At the far end of a belt-driven axis, a toothed belt 6 mm wide turns back with its teeth inward; it is 1.4 mm thick over the teeth, which stand 1 mm inside its pitch line, and both runs must stay parallel with a drive pulley of 12.73 mm pitch radius. The part turns on two 5 x 11 x 5 mm ball bearings on a fixed 5 mm axle, in a fork whose jaws are 13.2 mm apart, with a 1 mm shim at each jaw, and whose back wall is 15 mm from the axle. With both runs tensioned to 40 N it carries 80 N, at up to 190 rpm. Yearly need: 50.

Here the belt only turns back, so the pulley needs no teeth: the belt's teeth ride on a plain tread. At 23.5 mm diameter the pitch line runs at 11.75 + 1 = 12.75 mm, level with the drive pulley, and the runs stay parallel.

It is turned from 6061-T6 bar, 11 mm long, which leaves 0.2 mm of play between the shims. The tread is 7 mm wide for the 6 mm belt. The rims are 28 mm across, stand 0.85 mm above the belt's back and clear the fork's wall by 1 mm.

Each side has a bearing seat 5 mm deep, bored to 10.99 mm for a light press. A lip 1 mm wide with a 9.8 mm bore keeps the outer rings apart and stays clear of the inner ones. The second seat is bored after parting off, with the pulley held in a collet.

The model, in build123d:

```python
"""Idler pulley."""

from build123d import *

PULLEY_FLANGE = 28
PULLEY_FACE = 7
BEARING_D = 11
BEARING_W = 5
SHIM_T = 1
IDLER_H = 2 * BEARING_W + SHIM_T
IDLER_BORE, IDLER_EDGE, IDLER_SEAT = 9.8, 0.3, BEARING_D - 0.01  # the seat is N7
IDLER_D = 23.5  # the belt's teeth ride on it

bore, tread, rim, face, end = IDLER_SEAT / 2, IDLER_D / 2, PULLEY_FLANGE / 2, PULLEY_FACE / 2, IDLER_H / 2
with BuildPart() as pulley:
    with BuildSketch(Plane.XZ):
        with BuildLine():
            Polyline((IDLER_BORE / 2, 0), (IDLER_BORE / 2, SHIM_T / 2), (bore, SHIM_T / 2), (bore, end - IDLER_EDGE), (bore + IDLER_EDGE, end), (rim - IDLER_EDGE, end),
                     (rim, end - IDLER_EDGE), (rim, face), (tread, face), (tread, 0), close=True)
        make_face()
        mirror(about=Plane.XZ)
    revolve(axis=Axis.Z)

result = pulley.part
```
